Housing for a small vacuum supply that stands beside a cot and is rented out, so it gets knocked about.

Datum: middle of the underside, x lengthwise, z up.
- Pump: 24.4 mm motor in two rubber wraps, 1.5 x 6 mm, at x = -47 and -28. Axis at y = 17.5, z = 17.5; head 27 mm.
- Air block: 22 x 47.5 x 14 mm, against the +x wall. Port axis z = 11, with 10 mm filters at y = 6.5 and -7 and M3 screws at y = ±17.5.
- Board: M3 holes at x = -51 and 13, y = -27 and -2; underside at z = 6.
- M8 sensor connector: +x wall (y = -17, z = 27). Power jack 5.5 x 2.1 mm with an M8 thread: -x wall (y = -14, z = 23).
- A removable lid takes 80 N. Its own two ribs reach down to z = 22.5 and hold the pump's wraps from above.
- Exhaust air must escape, and the air block's valves must be able to draw air from the box when they vent.

Limit 150 x 80 x 45 mm. 100 a year.

A 130 x 70 x 36 mm tray holds everything side by side. Its 2 mm walls have 6 mm corners that take knocks better than sharp ones. At 100 a year it is printed in PETG, standing on its floor, so ribs and posts grow upright without supports.

Two ribs cradle the pump by its rubber wraps alone. They end 5 mm below its axis, so only the lid's ribs keep it down; with the lid screwed on, both pairs squeeze the wraps 0.3 mm, so that little vibration reaches the walls. A seat 4 mm up carries the air block, and screws through the wall hold it.

Plastic threads would wear with repeated servicing, so corner posts and board bosses, 8 mm across, take 4 mm heat-set M3 inserts. The lid rests on the full rim, which carries the 80 N into the walls.

Six slits, 16 x 2 mm, let out the exhaust and let in the valves' air through the back wall, so that things laid on the lid leave them open.

The model, in CadQuery:

```python
"""Box."""

import cadquery as cq

BOX_L = 130
BOX_W = 70
BOX_H = 36
BOX_R = 6
BOX_T = 2
SLITS_X, SLITS, SLIT_PITCH, SLIT_L, SLIT_W = 18, 6, 5, 16, 2
CRADLE_GAP = 10
SEAT_W = 20
POST_D = 8
INSERT_D = 4
INSERT_L = 4
SCREW_HOLE = 3.6
POSTS = [(x * (BOX_L / 2 - BOX_T - 3), y * (BOX_W / 2 - BOX_T - 3)) for x in (-1, 1) for y in (-1, 1)]
PUMP_AT = (-53, 17.5, 17.5)
MOTOR_D = 24.4
NOZZLE_Z = 6.5
MOUNT_T = 1.5
MOUNT_SQUEEZE = 0.3
MOUNT_W = 6
MOUNTS_X = (6, 25)
PORT_Z = PUMP_AT[2] - NOZZLE_Z
BLOCK_X = 22
BLOCK_Y = (-23.5, 24)
BLOCK_H = 14
SUCTION_Y = PUMP_AT[1]
GAUGE_Y = -PUMP_AT[1]
VALVES_Y = (6.5, -7)
BLOCK_SCREWS_Y = (GAUGE_Y, SUCTION_Y)
FILTER_D = 10
BOARD_AT = (-19, -14.5, 6)
BOARD_L = 72
BOARD_W = 33
BOARD_HOLES = [(x * (BOARD_L / 2 - 4), y * (BOARD_W / 2 - 4)) for x in (-1, 1) for y in (-1, 1)]
JACK_AT = (-14, 23)
JACK_D = 8
PLUG_AT = (-17, 27)
PLUG_D = 8


def cradle(low, high):
    """Two ribs under the pump's rubber wraps. The lid's ribs close round them from above."""
    ribs = (
        cq.Workplane("XY", origin=(PUMP_AT[0], PUMP_AT[1], low))
        .pushPoints([(x, 0) for x in MOUNTS_X])
        .box(MOUNT_W + 3.5, MOTOR_D + 4, high - low, centered=(True, True, False))
    )
    for x in MOUNTS_X:
        seat = cq.Workplane("YZ", origin=(PUMP_AT[0] + x, PUMP_AT[1], PUMP_AT[2]))
        ribs = ribs.cut(seat.circle(MOTOR_D / 2 + MOUNT_T / 3).extrude(MOUNT_W, both=True))
        ribs = ribs.cut(
            seat.circle(MOTOR_D / 2 + MOUNT_T - MOUNT_SQUEEZE).extrude((MOUNT_W + 1) / 2, both=True)
        )
    return ribs


bosses = [(BOARD_AT[0] + x, BOARD_AT[1] + y) for x, y in BOARD_HOLES]
floor = cq.Workplane("XY", origin=(0, 0, BOX_T))

cavity = (
    floor.rect(BOX_L - 2 * BOX_T, BOX_W - 2 * BOX_T)
    .extrude(BOX_H)
    .edges("|Z")
    .fillet(BOX_R - BOX_T)
    .cut(floor.pushPoints(POSTS).circle(POST_D / 2).extrude(BOX_H))
)
seat = cq.Workplane(
    "XY", origin=(BOX_L / 2 - BOX_T - BLOCK_X / 2, sum(BLOCK_Y) / 2, BOX_T)
).box(BLOCK_X, SEAT_W, PORT_Z - BLOCK_H / 2 - BOX_T, centered=(True, True, False))  # the air block's seat

box = (
    cq.Workplane("XY")
    .rect(BOX_L, BOX_W)
    .extrude(BOX_H)
    .edges("|Z")
    .fillet(BOX_R)
    .faces("<Z")
    .edges()
    .chamfer(0.5)
    .cut(cavity)
    .union(floor.pushPoints(bosses).circle(POST_D / 2).extrude(BOARD_AT[2] - BOX_T))
    .union(seat)
    .union(cradle(BOX_T, PUMP_AT[2] - CRADLE_GAP / 2))
)
box = (
    box.copyWorkplane(cq.Workplane("XY", origin=(0, 0, BOX_H)))
    .pushPoints(POSTS)
    .cskHole(INSERT_D, INSERT_D + 0.6, 90, INSERT_L + 2)
)
box = (
    box.copyWorkplane(cq.Workplane("XY", origin=(0, 0, BOARD_AT[2])))
    .pushPoints(bosses)
    .cskHole(INSERT_D, INSERT_D + 0.6, 90, INSERT_L + 1)
)

ports = (
    cq.Workplane("YZ", origin=(BOX_L / 2, 0, 0))
    .pushPoints([(y, PORT_Z) for y in BLOCK_SCREWS_Y])
    .circle(SCREW_HOLE / 2)
    .pushPoints([(y, PORT_Z) for y in VALVES_Y])
    .circle(FILTER_D / 2 + 0.4)
    .pushPoints([PLUG_AT])
    .circle(PLUG_D / 2 + 0.15)
    .extrude(-BOX_T)
)
jack = (
    cq.Workplane("YZ", origin=(-BOX_L / 2, 0, 0))
    .pushPoints([JACK_AT])
    .circle(JACK_D / 2 + 0.15)
    .extrude(BOX_T)
)
# slits for the exhaust and the valves' air
slits = (
    cq.Workplane("XZ", origin=(SLITS_X, BOX_W / 2, BOX_H / 2))
    .rarray(SLIT_PITCH, 1, SLITS, 1)
    .slot2D(SLIT_L, SLIT_W, 90)
    .extrude(BOX_T)
)

result = box.cut(ports).cut(jack).cut(slits)
```
